A turning seam of a robot joint is closed by a thin PTFE ring that slides on the next housing's face. Something behind it must keep it there.

- The space is a ring: 141.2 mm across inside, round a metal collar, and 148 mm outside, where a rubber band covers it.
- Between the fixed neck's end and the back of the PTFE ring it is nominally 1.0 mm deep. This varies by some tenths from arm to arm and round the seam.
- The push must be light and even, as the joint turns at up to 120°/s and drag wastes torque.
- It doesn't turn against its neighbours.
- Dust and splashes must not pass; 0 to 50 °C.
- Yearly need: 8,000.

A metal spring would push harder at some places than at others and leave gaps for dust. Closed-cell foam pushes evenly all round, follows small errors of the faces and lets no water through.

The ring is 1.5 mm thick and is squeezed to 1.0 mm, by a third. If the gap opens by some tenths, the foam still touches both faces; if it closes by as much, the push stays soft. Inside and outside follow the space: 141.2 and 148 mm, so the ring is 3.4 mm wide and the collar keeps it centred while the joint is put together.

A flat ring of one thickness is cut from sheet on a steel-rule die.

The model, in FreeCAD:

```python
"""Shoulder backing ring."""

import FreeCAD as App
import Part
from FreeCAD import Vector

BACKING = 1.5

d, rubber = 151, 1.5
neck_d = d - 2 * rubber
gear_d = 142
collar_r = gear_d / 2 - 0.4
thickness = BACKING

piece = Part.makeCylinder(neck_d / 2, thickness).cut(Part.makeCylinder(collar_r, thickness))

result = piece
Part.show(result)
```
